Design the fixed anchor for the unit that tilts a patient table. One anchor holds the tilt actuator. A second, on the other side of the frame, holds a gas spring with the same fork.

Datum: the centre of the fork's pin.
- Pin 12 mm. The fork's slot is 10.6 mm wide and 24 mm deep from the pin.
- The anchor hangs from a cross tube, 60 mm wide and 40 mm high. The tube's underside is 77 mm above the pin, and its near face 112 mm toward the head end.
- A deck lies on the tube's top face, 117 mm above the pin.
- The actuator pushes and pulls with 12 kN, within 6° of level. The gas spring gives 3 kN.
- The fork swings a few degrees at every tilt.
- 200 a year.

The fork's 10.6 mm slot sets the thickness: 10 mm plate. I take S355, laser-cut and welded to the tube, and use the same piece on both sides, sized for the actuator.

The eye is bored 14 mm for a PTFE-lined bush, 12 x 14 x 10. Its 15 mm nose leaves 8 mm of steel round the bore and 9 mm to the bottom of the slot.

From the eye the plate climbs slantwise and widens as the moment grows. Where it is 58 mm deep, 50 mm above a level line of pull, it sees 12,000 x 50 / (10 x 58² / 6) = 107 MPa in bending, about a third of yield.

At the top it is notched to fit the tube's corner. It welds along 55 mm of the underside and 35 mm of the near face, so the two welds resist the turning moment together. It stops 5 mm under the deck.

The part in FreeCAD (millimetres):

```python
"""Tilt anchor.

The origin is on the table's tilt axis, in the middle of the plate's thickness; y runs toward the head end and z up.
The centre of the fork's pin, the brief's datum, is at y = 763, z = -185.
"""

import math
import FreeCAD as App
import Part
from FreeCAD import Vector

LUG_T = 10
DECK_Z = -68
REAR_TUBE_Y = 905
TILT_ANCHOR = (763, -185)
EYE_BUSH_D = 14


def lug(corners, eye, bore, nose, thickness=LUG_T):
    """A plate across x whose corners lead to a round nose with a reamed eye."""
    x = -thickness / 2
    points = [Vector(x, c[0], c[1]) for c in corners]
    edges = Part.makePolygon(points).Edges
    edges.append(Part.Arc(points[-1], Vector(x, eye[0] - nose, eye[1]), points[0]).toShape())
    plate = Part.Face(Part.Wire(edges)).extrude(Vector(thickness, 0, 0))

    for corner in corners:
        if len(corner) > 2:
            middle = Vector(0, corner[0], corner[1])
            edge = [e for e in plate.Edges if (e.CenterOfMass - middle).Length < 0.01]
            plate = plate.makeFillet(corner[2], edge)

    hole = Part.makeCylinder(bore / 2, thickness + 2, Vector(x - 1, eye[0], eye[1]), Vector(1, 0, 0))
    return plate.cut(hole)


y, z = TILT_ANCHOR
nose = 15
nose_y = y + math.sqrt(nose**2 - 14**2)  # where the round nose meets the straight sides

result = lug(
    [
        (nose_y, z - 14),
        (y + 40, z - 14, 30),
        (REAR_TUBE_Y + 25, DECK_Z - 50),
        (REAR_TUBE_Y + 25, DECK_Z - 40),
        (REAR_TUBE_Y - 30, DECK_Z - 40),
        (REAR_TUBE_Y - 30, DECK_Z - 5),
        (REAR_TUBE_Y - 45, DECK_Z - 5),
        (y + 25, z + 14, 15),
        (nose_y, z + 14),
    ],
    TILT_ANCHOR,
    bore=EYE_BUSH_D,
    nose=nose,
)
Part.show(result)
```
